- Closes a round opening in the side of a robot's hollow cast arm against dust.
- Opening: 90 mm across, in a machined flat pad at least 136 mm across.
- Threads in the pad: four M6, 11 mm deep, on a 116 mm circle, at 45 degrees to the arm's length.
- A cable conduit 40 mm thick runs along the arm over the middle of the opening, with its underside 9 mm above the pad.
- No load but a knock or a hand. The arm swings fast, so weight counts a little.
- Painted like the arm. Two on each robot, 400 a year.

Nothing presses on this cover, so it need only stay flat and keep dust out. A 3 mm disc of 5052 sheet does that at about 0.12 kg, and leaves 6 mm under the conduit. The disc is 136 mm across and laps 23 mm over the pad all round the opening.

M6x12 screws go through 6.6 mm holes and bite 9 mm into the 11 mm threads. Their heads reach up to the level of the conduit's underside, but they stand 41 mm to the side of its centre line, clear of its 20 mm half width. Laser cutting makes disc and holes in one go, and 400 a year would not pay for a press tool. The edges are tumbled before powder coating.

The model, in build123d:

```python
"""Arm cover."""

import math
from collections import namedtuple
from build123d import *

STOCK = 4
PITCH = {3: 0.5, 4: 0.7, 5: 0.8, 6: 1, 8: 1.25, 10: 1.5, 12: 1.75, 16: 2, 20: 2.5, 25: 1.5, 30: 1.5}
TAP_DRILL = {3: 2.5, 4: 3.3, 5: 4.2, 6: 5, 8: 6.8, 10: 8.5, 12: 10.2, 16: 14, 20: 17.5, 25: 23.5, 30: 28.5}
CLEAR = {3: 3.4, 4: 4.5, 5: 5.5, 6: 6.6, 8: 9, 10: 11, 12: 13.5, 16: 17.5, 20: 22}
ON = (Align.CENTER, Align.CENTER, Align.MIN)
UNDER = (Align.CENTER, Align.CENTER, Align.MAX)
CUT = Mode.SUBTRACT
Spot = namedtuple("Spot", "name face at d stock core", defaults=(STOCK + 1, 0))  # a round face; core: what is open before
Flat = namedtuple("Flat", "name face at long wide stock corner", defaults=(STOCK + 1, 10))  # a rectangular face; corner: the cutter's radius
Bore = namedtuple("Bore", "name face at d depth core lead", defaults=(0, 0.8))  # a seat with its lead-in
Lead = namedtuple("Lead", "name face at d lead")  # the chamfer of a seat that is bored from the other side
Drill = namedtuple("Drill", "name face at d depth")
Tap = namedtuple("Tap", "name face at d depth through fine", defaults=(False, 0))  # fine: the pitch, if it is not the usual one
CENTRE = [(0, 0)]


def top(z, x=0, y=0):
    return Plane((x, y, z), (1, 0, 0), (0, 0, 1))


def polar(radius, angle, x=0, y=0):
    return x + radius * math.cos(math.radians(angle)), y + radius * math.sin(math.radians(angle))


def ring(d, count, start=None):
    """Points on a pitch circle, half a step off the X axis unless start is given."""
    return [polar(d / 2, (180 / count if start is None else start) + k * 360 / count) for k in range(count)]


def spots(face, points):
    return [(face.location if isinstance(face, Plane) else face) * Pos(*p) for p in points]


def drill_depth(hole):
    """How deep the full diameter of the drill goes."""
    return hole.depth + (3 * PITCH[hole.d] if isinstance(hole, Tap) and not hole.through else 0)


def rod(face, d, length, at=CENTRE, mode=Mode.ADD):
    """Cylinders that stand on a face, or go into it if the length is negative."""
    with Locations(*spots(face, at)):
        Cylinder(d / 2, abs(length), align=ON if length > 0 else UNDER, mode=mode)


def oblong(face, long, wide, radius=0, at=CENTRE):
    with BuildSketch(face) as sketch:
        with Locations(*at):
            RectangleRounded(long, wide, radius) if radius else Rectangle(long, wide)
    return sketch.sketch


def block(face, long, wide, high, radius=0, at=CENTRE, draft=0, mode=Mode.ADD):
    """Blocks that stand on a face, or go into it if the height is negative; with draft they narrow away from it."""
    less = 2 * abs(high) * math.tan(math.radians(draft))
    for point in at:
        if draft:
            loft([oblong(face, long, wide, radius, [point]), oblong(face.offset(high), long - less, wide - less, radius, [point])], ruled=True, mode=mode)
        else:
            extrude(oblong(face, long, wide, radius, [point]), high, dir=face.z_dir, mode=mode)


def machine(features):
    """Cuts faces, seats and holes in the piece that is being built."""
    with BuildPart(mode=Mode.PRIVATE) as chips:
        for f in features:
            if isinstance(f, Spot):
                rod(f.face, f.d, f.stock, f.at)
            elif isinstance(f, Flat):
                block(f.face, f.long, f.wide, f.stock, f.corner, f.at)
            elif not isinstance(f, Lead):
                rod(f.face, f.d, -f.depth, f.at)
            if isinstance(f, Tap) and not f.through:
                rod(f.face, TAP_DRILL[f.d], -drill_depth(f), f.at)
            if isinstance(f, (Bore, Lead)) and f.lead:
                with Locations(*spots(f.face, f.at)):
                    Cone(f.d / 2 - f.lead, f.d / 2 + f.lead, 2 * f.lead, align=UNDER)
    add(chips.part, mode=CUT)


COVER_D = 136
COVER_SCREWS = 116


def holes(thick, at, d):
    return Drill("holes", top(thick), at, d, thick)


COVER_THICK = 3
d = COVER_D
thick = COVER_THICK
cuts = [holes(COVER_THICK, ring(COVER_SCREWS, 4), CLEAR[6])]

with BuildPart() as blank:
    rod(Plane.XY, d, thick)
    machine(cuts)

result = blank.part
```
